The last wheel of a toy rover's gearbox drives a cross axle, 4.78 mm across with 1.8 mm ribs, pushed in from outside. It turns at up to 270 rpm with 0.046 N m rated and 0.075 N m when a wheel is held.

Heights are from the case's seam. The mating acetal pinion has 10 teeth of module 0.6 at 20 degrees, shifted out by 0.25 module, on an axis 10.5 mm away; its teeth are free from 2.0 to 6.8 mm. Below 2.0 mm a neighbouring wheel comes within 2.6 mm of this gear's axis. The case's outer wall lies at 7.7 to 9.0 mm with a 7.4 mm hole, its inner wall at -3.0 to -1.7 mm with a 3.2 mm hole. We need 60,000 a year.

For a reduction of 2.5 the 10-tooth pinion needs 25 teeth, and 0.6 x 35 / 2 gives the 10.5 mm between axes. The teeth are shifted in by 0.25 module to suit the pinion. They are 4.2 mm wide, which fills the free length with a little play. A held wheel loads them with 0.075 / 0.0075 = 10 N.

The gear runs in the case itself. A 7.2 mm hub turns in the outer wall and a 3 mm stub in the inner one, and a shoulder at each end takes the thrust. Between gear and stub the shaft is only 4 mm thick, to pass the neighbouring wheel.

No spindle goes through, so the hub can hold a cross socket 4.2 mm deep for the axle.

A groove 2.2 mm deep in the inner face thins the body between hub and teeth, and keeps the moulding round. PA6 runs well on the acetal pinion.

The part in CadQuery (millimetres):

```python
"""Output gear. The last wheel; its hub runs in the outer case and takes a cross axle, its stub runs in the inner case.
z = 0 is the inner face of its teeth, 2.4 mm above the case's seam; +z points to the outer wall."""

import math
import cadquery as cq

END_PLAY = 0.1
CROSS, CROSS_RIB, CROSS_GRIP = 4.84, 1.86, 4.72  # a cross hole clears its axle but for the ends of one arm, which pinch it: about 25 N to push
DRAFT = 0.6
PRESSURE_ANGLE, DEDENDUM, BACKLASH = 20, 1.2, 0.2  # in modules
LAST_MODULE = 0.6
OUTPUT_TEETH = 25
SHIFT, SHIFTED_ADDENDUM = 0.25, 1  # in modules: the pinions' teeth are moved out, the wheels' in
OUTPUT_GEAR_Z = 2.4
OUTPUT_FACE = 4.2
GEAR_PLAY = 0.15
OUTPUT_HUB = 7.2
OUTPUT_STUB = 4
OUTPUT_GROOVE = (3.4, 5.2, 2.2)
SOCKET_FLOOR = 4.7
CASE_W = 18
CASE_WALL = 1.3
CASE_STEP_Z = -3
OUTPUT_STUB_END = CASE_STEP_Z + END_PLAY - OUTPUT_GEAR_Z


def lean(height, angle=DRAFT):
    """How far a drafted wall leans over that height."""
    return height * math.tan(math.radians(angle))


def turned(points):
    """The solid that an outline of (radius, z) sweeps about z."""
    return cq.Workplane("XZ").polyline(points).close().revolve(360, (0, 0, 0), (0, 1, 0))


def cross(low, high, across=CROSS, rib=CROSS_RIB):
    """A cross hole from z = low to high; its arm along x is the one that grips."""
    plane = cq.Workplane("XY", origin=(0, 0, low))
    height = high - low
    grip = plane.rect(2 * across, rib).extrude(height).intersect(plane.circle(CROSS_GRIP / 2).extrude(height))
    clear = plane.rect(rib, 2 * across).extrude(height).intersect(plane.circle(across / 2).extrude(height))
    return grip.union(clear)


def polar(radius, angle):
    return radius * math.cos(angle), radius * math.sin(angle)


def toothed(module, teeth, shift):
    """The outline of an involute gear with a tooth on +x. Its shifted teeth have fully round roots."""
    pitch, alpha = module * teeth / 2, math.radians(PRESSURE_ANGLE)
    base, tip, root = pitch * math.cos(alpha), pitch + (SHIFTED_ADDENDUM + shift) * module, pitch - (DEDENDUM - shift) * module

    def involute(r):
        a = math.acos(min(base / r, 1))
        return math.tan(a) - a

    def half(r):
        return (math.pi - BACKLASH + 4 * shift * math.tan(alpha)) / (2 * teeth) + involute(pitch) - involute(r)

    waist, step = (base + tip) / 2, 2 * math.pi / teeth
    outline = cq.Workplane("XY").moveTo(*polar(base, -half(base)))
    for middle in (k * step for k in range(teeth)):
        outline = (
            outline
            .threePointArc(polar(waist, middle - half(waist)), polar(tip, middle - half(tip)))
            .lineTo(*polar(tip, middle + half(tip)))
            .threePointArc(polar(waist, middle + half(waist)), polar(base, middle + half(base)))
            .threePointArc(polar(root, middle + step / 2), polar(base, middle + step - half(base)))
        )
    return outline.close()


def output_groove():
    """The coring of the last wheel's inner face."""
    inner, outer, depth = OUTPUT_GROOVE
    return turned([(inner, 0), (outer, 0), (outer - lean(depth), depth), (inner + lean(depth), depth)])


stub, shoulder = OUTPUT_STUB_END, CASE_STEP_Z + CASE_WALL + GEAR_PLAY - OUTPUT_GEAR_Z
top = CASE_W / 2 - END_PLAY - OUTPUT_GEAR_Z
hub = turned([(0, stub), (OUTPUT_STUB / 2 - 0.5, stub), (OUTPUT_STUB / 2 - 0.5, shoulder), (OUTPUT_STUB / 2, shoulder), (OUTPUT_STUB / 2 + lean(-shoulder), 0),
              (OUTPUT_HUB / 2 + 0.8, 0), (OUTPUT_HUB / 2 + 0.8, CASE_W / 2 - CASE_WALL - GEAR_PLAY - OUTPUT_GEAR_Z),
              (OUTPUT_HUB / 2, CASE_W / 2 - CASE_WALL - GEAR_PLAY - OUTPUT_GEAR_Z), (OUTPUT_HUB / 2, top), (0, top)])

result = (
    toothed(LAST_MODULE, OUTPUT_TEETH, -SHIFT)
    .extrude(OUTPUT_FACE)
    .union(hub)
    .cut(cross(SOCKET_FLOOR - OUTPUT_GEAR_Z, CASE_W))
    .cut(output_groove())
)
```
